Upper cover of a low robot that drives under shelves. Heights are from the ground; x across and y forward from the centre.

- A carrying disc, 640 mm across, rises through the cover. Its top is at 285 mm when down, and the cover must be level with it there.
- The lower edge meets a skirt whose top, at 214 mm height, measures 750 × 998 mm, with bowed ends and round corners.
- Supports: four steel ears with M5 nuts, top faces at 278 mm, at (±190, −286) and (±147, 338).
- Two Wi-Fi aerials stand inside, up to 250 mm, at (±147, 331).
- Shelves pass 20 mm above, so no screw may stand out.
- It comes off often for service. No shelf load reaches it.
- The maker has no injection moulds. 300 a year.

A metal cover would screen the aerials, and there are no injection moulds, so the shell is vacuum-formed from 5 mm ABS sheet over a former and is about 4 mm thick afterwards. Edge and opening are routed.

Forming wants slopes and round creases. The upright band, 22 mm high, leans in 1 degree so that it leaves the former. Shoulders then rise to the flat deck, and the creases have 14 mm radii so that the sheet doesn't thin there.

At its lower edge the shell measures 752 × 1,000 mm, 1 mm outside the skirt all round, with a 1 mm seam. The 646 mm opening leaves 3 mm round the disc. Beside it only about 12 mm of flat deck remains, and the shoulder close by stiffens that strip.

Four dimples, 3 mm deep, sink the M5 button heads, which are 2.75 mm high. Dimple and wall together make the 7 mm from the deck down to the ears.

CAD program (CadQuery, mm):

```python
"""Top shell."""

import math
import cadquery as cq

HALF_W = 376
HALF_L = 500
HEIGHT = 285
CROWN_R, CORNER_R = 2500, 95                 # the bowed ends and the corners, in plan
KNEE_Z, BAND_Z, CREASE_R = 215, 237, 14      # lower edge of the shell, top of its upright band
DECK = (342, 430, 1300, 75)                  # half width, half length, crown and corner radius
DRAFT = 1
SHELL_T, OPENING_D = 4, 646
DIMPLE_D, DIMPLE_FLOOR_D, DIMPLE_DEPTH = 22, 13, 3
REAR_DIMPLE, FRONT_DIMPLE = (190, -286), (147, 338)
DIMPLES = [(s * x, y) for x, y in (REAR_DIMPLE, FRONT_DIMPLE) for s in (-1, 1)]


def plan(z, half_w, half_l, crown_r, corner_r):
    """The body from above: straight sides, bowed ends, round corners."""
    end_y = half_l - crown_r + math.sqrt(crown_r ** 2 - half_w ** 2)
    wire = (
        cq.Workplane("XY")
        .moveTo(-half_w, -end_y)
        .threePointArc((0, -half_l), (half_w, -end_y))
        .lineTo(half_w, end_y)
        .threePointArc((0, half_l), (-half_w, end_y))
        .close()
        .val()
    )
    return wire.fillet2D(corner_r, wire.Vertices()).moved(cq.Location((0, 0, z)))


def outline(inset, z):
    """The plan at height z, drawn in by inset."""
    inset += (z - KNEE_Z) * math.tan(math.radians(DRAFT))
    return plan(z, HALF_W - inset, HALF_L - inset, CROWN_R - inset, CORNER_R - inset)


def dome(wall, z0):
    """The top shell's outside (wall 0) or its room: band, shoulders, deck and screw dimples."""
    half_w, half_l, crown_r, corner_r = DECK
    crease_z, rise = BAND_Z - 0.47 * wall, HEIGHT - BAND_Z
    side_in, end_in = (wall * math.tan(math.atan2(rise, run) / 2) for run in (HALF_W - half_w, HALF_L - half_l))
    sections = [
        outline(wall, z0),
        outline(wall, crease_z),
        plan(HEIGHT - wall, half_w - side_in, half_l - end_in, crown_r, corner_r - 0.4 * wall),
    ]
    body = (
        cq.Workplane(obj=cq.Solid.makeLoft(sections, True))
        .edges()
        .filter(lambda e: abs(e.startPoint().z - e.endPoint().z) < 0.01 and e.Center().z > z0 + 1)
        .fillet(CREASE_R - wall)
    )
    for x, y in DIMPLES:
        body = body.cut(
            cq.Workplane(
                obj=cq.Solid.makeCone(
                    DIMPLE_FLOOR_D / 2 + 0.3 * wall,
                    DIMPLE_D / 2 + 0.3 * wall,
                    DIMPLE_DEPTH,
                    cq.Vector(x, y, HEIGHT - wall - DIMPLE_DEPTH),
                )
            )
        )
    return body


shell = (
    dome(0, KNEE_Z)
    .cut(dome(SHELL_T, KNEE_Z - 1))
    .copyWorkplane(cq.Workplane("XY", origin=(0, 0, HEIGHT)))
    .pushPoints([(0, 0)])
    .hole(OPENING_D, 10)
    .pushPoints(DIMPLES)
    .hole(6, 10)
)

result = shell
```
